- Foot of a bent steel post that holds a machine's position display beside an upright iron wall, 25 mm thick.
- The post is a tube, 42.4 mm outside with a 3.2 mm wall. It leaves the wall at a right angle.
- Display and tray weigh about 15 kg and stand 485 mm out from the wall. Someone may lean down on them with 200 N.
- Centre of the tube as datum: a pump's tank begins 65 mm above. Behind the wall stands gear oil, up to 50 mm above.
- The stand must come off as one for transport.
- Oil and chips. 20 a year.

The load is a bending moment: (150 + 200) x 0.485 = 170 N m, which tries to pull the foot's upper edge off the wall.

A square plate of 104 mm takes four M12 screws at ±38 mm. It reaches 52 mm up, so it clears the tank by 13. Tipping about its lower edge, the two upper screws share about 1,850 N, little for M12.

The screws are 35 mm long and their threads go right through the wall, all four below the oil's level. So they are set with sealing thread locker, and the oil is drained before the stand comes off.

Thickness follows from the plate's bending between these screws and the tube, 17 mm away: 1,850 x 17 / (104 x 10² / 6) = 18 N/mm² at 10 mm. That is low for S235, and 10 mm also stays flat when the tube is welded on.

A 30 mm hole in the middle is smaller than the tube's 36 mm bore, so the tube's end has metal all round to stand on. The corners are rounded to 10 mm. Everything is cut by laser in one pass, welded to the post and painted.

CAD program (build123d, mm):

```python
"""Post flange."""

from typing import NamedTuple
from build123d import *

PX = Vector(1, 0, 0)
UP = Vector(0, 0, 1)
DOWN = -UP


def both(half):
    return (-half, half)


def length(span):
    return span[1] - span[0]


def place(at, axis=UP, toward=None):
    """The place of a piece whose z lies along axis, and whose x points toward."""
    if toward is None:
        toward = PX if abs(axis.Z) > 0.9 else UP - axis * axis.Z
    return Plane(Vector(at), x_dir=toward, z_dir=axis).location


def at_z(axis, z):
    return Vector(*axis, z)


def round_z(d, axis, span):
    return Solid.make_cylinder(d / 2, abs(length(span)), Plane(at_z(axis, min(span))))


def outline(points):
    return Face(Wire.make_polygon(points))


def spun(profile):
    """A solid of revolution about z from (radius, z) points."""
    return Solid.revolve(outline([(r, 0, z) for r, z in profile]), 360, Axis.Z)


def turned(start, *steps, bore=0, edge=0):
    """Steps of (diameter, up to z) from z = start, with a chamfer on both ends."""
    profile, z = [], start
    for d, end in steps:
        profile += [(d / 2, z), (d / 2, end)]
        z = end
    if edge:
        first, last = profile[0][0], profile[-1][0]
        profile = [(first - edge, start), (first, start + edge), *profile[1:-1], (last, z - edge), (last - edge, z)]
    return spun([(bore / 2, start), *profile, (bore / 2, z)])


def cut(*solids):
    add(list(solids), mode=Mode.SUBTRACT)


CLEARANCE = {4: 4.5, 5: 5.5, 6: 6.6, 8: 9, 10: 11, 12: 13.5, 16: 17.5, 24: 26}
COUNTERBORE = {4: 8, 5: 10, 6: 11, 8: 15, 10: 18, 12: 20, 16: 26, 24: 40}


class Screws(NamedTuple):
    """A set of like screws: seats lie under the heads, way is where the shanks point, grip is what they clamp."""
    d: int
    long: int
    way: Vector
    seats: list
    grip: float
    sunk: float = 0
    button: bool = False
    headless: bool = False

    def holes(self, series=CLEARANCE):
        steps = [(COUNTERBORE[self.d], 0)] if self.sunk else []
        hole = turned(-self.sunk, *steps, (series[self.d], self.grip))
        return [place(seat, self.way) * hole for seat in self.seats]

    def taps(self):
        hole = round_z(self.d, (0, 0), (self.grip, self.long + self.d / 2))
        return [place(seat, self.way) * hole for seat in self.seats]

    def only(self, *indices):
        return self._replace(seats=[self.seats[k] for k in indices])

    def at(self, *places):
        """The same set on copies of its piece, which all face one way."""
        way = (places[0] * Pos(self.way)).position - places[0].position
        return self._replace(way=way, seats=[(p * Pos(Vector(seat))).position for p in places for seat in self.seats])


def grid(xs, ys, zs):
    return [(x, y, z) for x in xs for y in ys for z in zs]


POST_SCREWS = Screws(12, 35, DOWN, grid(both(38), both(38), [10]), 10)

with BuildPart() as flange:
    with BuildSketch():
        RectangleRounded(104, 104, 10)
        Circle(15, mode=Mode.SUBTRACT)
    extrude(amount=POST_SCREWS.grip)
    cut(*POST_SCREWS.holes())

result = flange.part
```
